- Upper half of a folding drone arm that holds motor, gear and rotor. 100,000 a year; one slide per mould.
- Datum: fold axis, on the joint with the lower cover; x to the rotor, z up.
- Fold: 4.4 mm post at x = 0; the lug above starts at z = 4.15. A sprung nose locks the root at 191° and 72°, seated at radius 7.65. The open stop meets it at -42.5°, out to radius 9.6.
- Rotor axis x = 98.5: two bushes, 4 mm outside, flanges seated at z = 1 and 8.5.
- Motor: 8.5 mm can at x = 88.12, front face at z = 7.8, pushed in from below with its pinion on, 4.1 mm across.
- Gear wheel: 17.8 mm across, from z = 9.2, fitted from above.
- Cover: 1.4 mm screws at x = 46, 73 and at (98.5, ±7.85); 2 mm pegs at (-4.8, ±2.8), x = 28 and 60.
- Gear cap on top: 1.2 mm screw at x = 83.8; its tongue, 26° wide, hooks in at the outer end.
- Guard slot, 15 x 4.5 mm, in the outer end.
- Loads: 0.8 N thrust; 20 N sideways at the rotor against the stop.

The gear mesh decides this part. Motor seat and bush bore must keep 10.38 mm between them, so I form both from the same half of the mould, in one ABS piece.

The motor's bore is only 0.04 mm over the can at the gear end, and six crush ribs grip it. If the ribs relax in the heat, the bore still centres the motor. A web ties the two seats together. The wheel runs in an 18.8 mm chamber, which leaves a wall of about 1 mm in a pod of 21 mm.

The beam is a channel open below, which the cover closes into a box. It is 11.4 mm wide with 1 mm walls, and its top climbs from 4.7 mm near the root to 11.1 mm at the pod.

The root is a 16.4 mm disc, 4 mm high, with thicker 1.8 mm walls, since the stop and both notches load it. The stop's shoulder has a radial face, so the push runs along the lug's wall. The guard's slot uses the one slide.

The part in FreeCAD (millimetres):

```python
"""Arm A. It is drawn as its mirror image, arm B, and mirrored about y = 0 at the end, so angles in the code have the opposite sign to the brief's."""

import math
import FreeCAD as App
import Part
from FreeCAD import Vector

DRAFT, RIB_DRAFT, PRESS, LEAD_IN, CRUSH, RIB_D, SEAT_PLAY = 1.0, 0.6, 0.06, 0.3, 0.09, 1, 0.04
SLOPE = math.tan(math.radians(DRAFT))
ARM_L, ARM_ANGLE, FOLD = 98.5, 30, 119  # the fold ends where the pod nears the flank
ROOT_H = 4
ROOT_R = 8.2
ROOT_WALL = 1.8
PIVOT_D = 4.4
PIVOT_PLAY = 0.2
STOP_ANGLE, STOP_R, STOP_RIB_X, STOP_RIB_T = 42.5, 9.6, 7.1, 1.2  # the open stop's faces are radial, so that the lug's wall takes the push end on
DETENT_ANGLE = 199
DETENT_R = 7.65
DETENT_RAMP = 35
SMALL_SCREW = (1.4, 5)
CAP_SCREW = (1.2, 3.5)
SMALL_BOSS_D = 3.2
MODULE = 0.3
PINION_TEETH = 11
GEAR_TEETH = 58
MESH_PLAY = 0.03  # on the centre distance; the contact ratio is 1.4, and 1.1 when that is 0.1 wider still
MOTOR_X = ARM_L - MODULE * (PINION_TEETH + GEAR_TEETH) / 2 - MESH_PLAY
ARM_W = 11.4
ARM_WALL = 1.0
ARM_TOP = 11.1
POD_R = 10.5
POD_TOP = 12
STEP_NEAR, STEP_FAR, STEP_H, RAMP_END, ARM_EDGE = 15, 40, 0.7, 80, 0.4
CHAMBER_D, RECESS_D, PINION_WAY, FLOOR_Z, MOTOR_Z = 18.8, 9.1, 4.6, 8.8, 7.8
TUBE_D = 6.6
BUSH_D = 4
FLANGE_D = 5
BUSH_Z = (1, 8.5)
EYE_X = MOTOR_X - 4.3
GUARD_W, GUARD_Z, GUARD_H = 15, 3.3, 4.5  # at the slot's narrow, inner end
HOOK_ANGLE = 13
HOOK_R = 8.85
HOOK_REACH = 0.5
HOOK_H = 0.9
HOOK_END = MOTOR_Z - 0.1 - HOOK_H
PEG_D, PEG_H = 2, 2.3
COVER_PEGS = [(-4.8, -2.8), (-4.8, 2.8), (28, 0), (60, 0)]  # they make arm and cover bend as one beam
BEAM_SCREWS, POD_SCREWS = [(46, 0), (73, 0)], [(ARM_L, -7.85), (ARM_L, 7.85)]  # the pod's pair also holds the root of the landing leg, which is part of the cover
COVER_SCREWS, COVER_BOSS_Z = BEAM_SCREWS + POD_SCREWS, -1.5
MOTOR_D = 8.5


def drafted(points, z0, z1, taper=DRAFT):
    """Extrudes a plan from z0 to z1, where it is smaller by its draft."""
    inset = abs(z1 - z0) * math.tan(math.radians(taper))
    base = [Vector(x, y, z0) for x, y in points]
    sides = list(zip(base, base[1:] + base[:1]))
    turn = math.copysign(1, sum(a.cross(b).z for a, b in sides))
    inward = [Vector(0, 0, turn).cross(b - a).normalize() for a, b in sides]
    rise = Vector(0, 0, z1 - z0)
    tip = [p + (m + n) * (inset / (1 + m.dot(n))) + rise for p, m, n in zip(base, inward[-1:] + inward[:-1], inward)]
    outlines = [base + base[:1], tip + tip[:1]]
    outlines += [[base[i - 1], base[i], tip[i], tip[i - 1], base[i - 1]] for i in range(len(base))]
    return Part.Solid(Part.Shell([Part.Face(Part.makePolygon(outline)) for outline in outlines]))


def posts(points, d, z0, z1, taper=DRAFT):
    """Round posts or holes, d across at z0, that narrow toward z1."""
    height, way = abs(z1 - z0), Vector(0, 0, z1 - z0)
    tip = d / 2 - height * math.tan(math.radians(taper))
    if taper:
        return [Part.makeCone(d / 2, tip, height, Vector(x, y, z0), way) for x, y in points]
    return [Part.makeCylinder(d / 2, height, Vector(x, y, z0), way) for x, y in points]


def pilots(points, screw, z0, z1, taper=0):
    """Cored holes for thread-forming screws that enter at z0, with a lead-in; half way down they are 0.8 of the screw."""
    holes = posts(points, 0.8 * screw[0] + abs(z1 - z0) * math.tan(math.radians(taper)), z0, z1, taper)
    return holes + posts(points, 0.8 * screw[0] + 0.3, z0, z0 + math.copysign(0.25, z1 - z0), 40)


def oblong(x0, x1, y0, y1):
    return [(x0, y0), (x1, y0), (x1, y1), (x0, y1)]


def centred(w, h, x=0):
    return oblong(x - w / 2, x + w / 2, -h / 2, h / 2)


def polar(r, angle, aside=0, centre=(0, 0)):
    c, s = math.cos(math.radians(angle)), math.sin(math.radians(angle))
    return centre[0] + r * c - aside * s, centre[1] + r * s + aside * c


def slot(a, b, d, z0, z1, taper):
    """A round-ended block from a to b, d across at z0."""
    angle = math.degrees(math.atan2(b[1] - a[1], b[0] - a[0]))
    outlines = []
    for z, r in ((z0, d / 2), (z1, d / 2 - abs(z1 - z0) * math.tan(math.radians(taper)))):
        spots = [(0, -r, a), (0, -r, b), (r, 0, b), (0, r, b), (0, r, a), (-r, 0, a)]
        p = [Vector(*polar(ahead, angle, aside, end), z) for ahead, aside, end in spots]
        outlines.append(Part.Wire([
            Part.makeLine(p[0], p[1]),
            Part.Arc(p[1], p[2], p[3]).toShape(),
            Part.makeLine(p[3], p[4]),
            Part.Arc(p[4], p[5], p[0]).toShape(),
        ]))
    return Part.makeLoft(outlines, True, True)


def sector(centre, r0, r1, a0, a1, z0, z1, taper):
    """A piece of a ring, with draft on its round and its radial faces."""
    inset = abs(z1 - z0) * math.tan(math.radians(taper))
    profile = [(r0, z0), (r1, z0), (r1 - inset, z1), (r0 + inset, z1), (r0, z0)]
    face = Part.Face(Part.makePolygon([Vector(*polar(r, a0 - 10, 0, centre), z) for r, z in profile]))
    ring = face.revolve(Vector(*centre, 0), Vector(0, 0, 1), a1 - a0 + 20)
    wedge = drafted([centre, polar(2 * r1, a0, 0, centre), polar(2 * r1, a1, 0, centre)], z0, z1, taper)
    return ring.common(wedge)


def detent_tooth(seat, base, deeper=0):
    """The nose of the finger, or the notch, which is deeper so that both flanks bear: (radius, aside) points."""
    half = lambda r: 0.22 + (r - seat) / math.tan(math.radians(DETENT_RAMP))
    return [(r, s * half(r)) for r, s in ((seat - deeper, -1), (seat - deeper, 1), (base, 1), (base, -1))]


def broken_edge(sy, *line):
    """A chamfer between the arm's flank and its top, along a line of (x, height)."""
    corner = [(-sy * 2 * ARM_EDGE, ARM_EDGE), (sy * ARM_EDGE, ARM_EDGE), (sy * ARM_EDGE, -2 * ARM_EDGE)]
    sections = []
    for x, z in line:
        y = sy * (ARM_W / 2 - z * SLOPE)
        sections.append(Part.makePolygon([Vector(x, y + v, z + w) for v, w in corner + corner[:1]]))
    return Part.makeLoft(sections, True, True)


def arm_skin(inset):
    """The outside of arm B, or a body so far inside it."""
    half, rise = ARM_W / 2, (STEP_FAR - STEP_NEAR) / ARM_W
    beam = drafted(oblong(0, ARM_L, inset - half, half - inset), 0, ARM_TOP - inset)
    ramp = [(0, ROOT_H + STEP_H - inset), (STEP_NEAR, ROOT_H + STEP_H - inset), (RAMP_END, ARM_TOP - inset), (RAMP_END, 20), (0, 20)]
    side_view = Part.Face(Part.makePolygon([Vector(x, -ARM_W, z) for x, z in ramp + ramp[:1]]))
    beam = beam.cut(side_view.extrude(Vector(0, 2 * ARM_W, 0)))
    step = [(-5, ARM_W), (STEP_NEAR - half * rise + 2.5 * inset, ARM_W), (STEP_FAR + half * rise + 2.5 * inset, -ARM_W), (-5, -ARM_W)]
    beam = beam.cut(drafted(step, ROOT_H - inset, ROOT_H + 6, -22))
    if not inset:
        for sy, end in ((1, STEP_NEAR), (-1, STEP_FAR)):
            beam = beam.cut(broken_edge(sy, (-1, ROOT_H), (end, ROOT_H)))
            beam = beam.cut(broken_edge(sy, (STEP_NEAR, ROOT_H + STEP_H), (RAMP_END, ARM_TOP), (ARM_L, ARM_TOP)))
    beam = beam.fuse(posts([(0, 0)], 2 * (ROOT_R - inset * ROOT_WALL / ARM_WALL), 0, ROOT_H - inset))
    beam = beam.fuse(posts([(ARM_L, 0)], 2 * (POD_R - inset), 0, POD_TOP if not inset else FLOOR_Z - inset, RIB_DRAFT))
    return beam.removeSplitter()


def gear_chamber():
    chamber = posts([(ARM_L, 0)], CHAMBER_D, POD_TOP + 0.01, FLOOR_Z, RIB_DRAFT)
    return chamber + posts([(MOTOR_X, 0)], RECESS_D, POD_TOP + 0.01, FLOOR_Z)


def guard_outline(x, r):
    """The guard slot's side view (y, z) at x, where its corners have the radius r."""
    w, h = GUARD_W / 2 - 0.3, GUARD_H / 2 - 0.3
    centres = [(w, GUARD_Z + h), (-w, GUARD_Z + h), (-w, GUARD_Z - h), (w, GUARD_Z - h)]
    corners = [[Vector(x, *polar(r, 90 * k + a, 0, c)) for a in (0, 45, 90)] for k, c in enumerate(centres)]
    edges = []
    for k in range(4):
        edges += [Part.makeLine(corners[k - 1][2], corners[k][0]), Part.Arc(*corners[k]).toShape()]
    return Part.Wire(edges)


def guard_slot():
    x0, x1 = ARM_L + 5.5, ARM_L + 12
    window = Part.makeLoft([guard_outline(x0, 0.3), guard_outline(x1, 0.3 + (x1 - x0) * SLOPE)], True, True)
    return window.cut(posts([(ARM_L, 0)], 2 * (POD_R - ARM_WALL), 0, 8))


def hook_notch():
    """The gear cap's tongue lies in it, and hooks under the chamber's floor."""
    return sector((ARM_L, 0), HOOK_R + HOOK_REACH, POD_R + 0.5, -HOOK_ANGLE - 1.2, HOOK_ANGLE + 1.2, HOOK_END - 0.1, POD_TOP + 0.1, -DRAFT)


def ribbed_seat(body, centre, d, z0, z1, crush):
    """A bore that is so close at z0 that it centres the part even when it is warm, with six straight crush ribs that grip it."""
    body = body.cut(posts([centre], d + SEAT_PLAY, z0, z1, -RIB_DRAFT))
    return body.fuse(posts([polar((d - crush + RIB_D) / 2, 30 + 60 * k, 0, centre) for k in range(6)], RIB_D, z0, z1, 0))


def lead_in(centre, d, mouth, way):
    """A chamfer at the mouth of a bore that runs up (1) or down (-1) from there."""
    return posts([centre], d + 2 * LEAD_IN, mouth, mouth + 2 * LEAD_IN * way, 40)


def stop_shoulder():
    """The plan of the shoulder on a root's side that meets the end of the lug's wall."""
    return [polar(STOP_R - 1.8, STOP_ANGLE), polar(STOP_R, STOP_ANGLE), polar(STOP_R, STOP_ANGLE - 9)]


def make_arm_b():
    pod, motor, pod_boss = [(ARM_L, 0)], [(MOTOR_X, 0)], SMALL_BOSS_D - 0.2

    room = arm_skin(ARM_WALL)
    walls = [
        drafted(oblong(MOTOR_X, ARM_L, -ARM_W, ARM_W), MOTOR_Z, POD_TOP, 0),
        posts(motor, MOTOR_D + 2.6, 0, POD_TOP, -RIB_DRAFT),
        posts(pod, TUBE_D, BUSH_Z[0], POD_TOP, -RIB_DRAFT),
        drafted(oblong(MOTOR_X, ARM_L, -0.55, 0.55), BUSH_Z[0] + 1, POD_TOP, -RIB_DRAFT),  # ties the two seats together
        drafted(centred(STOP_RIB_T, ARM_W, STOP_RIB_X), 0, ROOT_H, -DRAFT),
        posts([(0, 0)], PIVOT_D + 2.2, 0, ROOT_H, -DRAFT),
        posts(BEAM_SCREWS, SMALL_BOSS_D, 0, POD_TOP, -RIB_DRAFT),
    ]
    for x, y in POD_SCREWS:
        walls.append(slot((x, y), (x, 1.5 * y), pod_boss, 0, POD_TOP, -RIB_DRAFT))
    walls.append(posts(COVER_PEGS, PEG_D + 2.6, 0, POD_TOP, -RIB_DRAFT))
    for x in (53, 66.5):
        walls.append(drafted(centred(1, ARM_W, x), 3.5, POD_TOP, -RIB_DRAFT))
    for wall in walls:
        room = room.cut(wall)

    arm = arm_skin(0).cut(room.Solids)
    arm = arm.fuse(drafted(stop_shoulder(), 0, ROOT_H - ARM_EDGE, RIB_DRAFT))
    arm = arm.cut(gear_chamber())
    arm = arm.fuse(posts([(EYE_X, 0)], SMALL_BOSS_D - 0.2, ARM_TOP, FLOOR_Z - 0.2, -DRAFT))
    arm = arm.cut(pilots([(EYE_X, 0)], CAP_SCREW, ARM_TOP, MOTOR_Z - 0.5))
    # motor seat, the pinion's way and two vents
    arm = ribbed_seat(arm, motor[0], MOTOR_D, MOTOR_Z, 0, CRUSH)
    arm = arm.cut(lead_in(motor[0], MOTOR_D, 0, 1))
    arm = arm.cut(posts(motor, PINION_WAY, MOTOR_Z - 1, FLOOR_Z + 0.5, 2))
    for a in (95, 215):
        arm = arm.cut(sector(motor[0], 3.1, 4.1, a, a + 50, MOTOR_Z - 0.1, FLOOR_Z + 0.1, 2))
    # one bore, from the same half of the mould as the motor's, takes both bushes
    arm = arm.cut(posts(pod, FLANGE_D + 0.4, BUSH_Z[1], FLOOR_Z + 1, -DRAFT))
    arm = ribbed_seat(arm, pod[0], BUSH_D, BUSH_Z[1], BUSH_Z[0], PRESS)
    for mouth, way in zip(BUSH_Z, (1, -1)):
        arm = arm.cut(lead_in(pod[0], BUSH_D - 0.2, mouth, way))
    # pivot bore and the two detent notches
    arm = arm.cut(posts([(0, 0)], PIVOT_D + PIVOT_PLAY, ROOT_H, -1))
    arm = arm.cut(posts([(0, 0)], PIVOT_D + PIVOT_PLAY + 2 * LEAD_IN, ROOT_H, ROOT_H - 2 * LEAD_IN, 45))
    for a in (DETENT_ANGLE - ARM_ANGLE, DETENT_ANGLE - ARM_ANGLE + FOLD):
        notch = [polar(r, a, s) for r, s in detent_tooth(DETENT_R, ROOT_R + 0.3, 0.1)]
        arm = arm.cut(drafted(notch, 0, ROOT_H + 0.1, -RIB_DRAFT))
    arm = arm.cut(posts(COVER_PEGS[:-1], PEG_D + 0.1, 0, PEG_H + 0.4))
    arm = arm.cut(posts(COVER_PEGS[-1:], PEG_D + 0.1, 0, MOTOR_Z))  # the tall boss is cored to the roof
    for screws, boss in ((BEAM_SCREWS, SMALL_BOSS_D), (POD_SCREWS, pod_boss)):
        arm = arm.fuse(posts(screws, boss, 0, COVER_BOSS_Z, RIB_DRAFT))
    arm = arm.cut(pilots(COVER_SCREWS, SMALL_SCREW, COVER_BOSS_Z, COVER_BOSS_Z + 5.4, RIB_DRAFT))
    arm = arm.cut(guard_slot()).cut(hook_notch())
    return arm.removeSplitter()


result = make_arm_b().mirror(Vector(0, 0, 0), Vector(0, 1, 0))
Part.show(result)
```
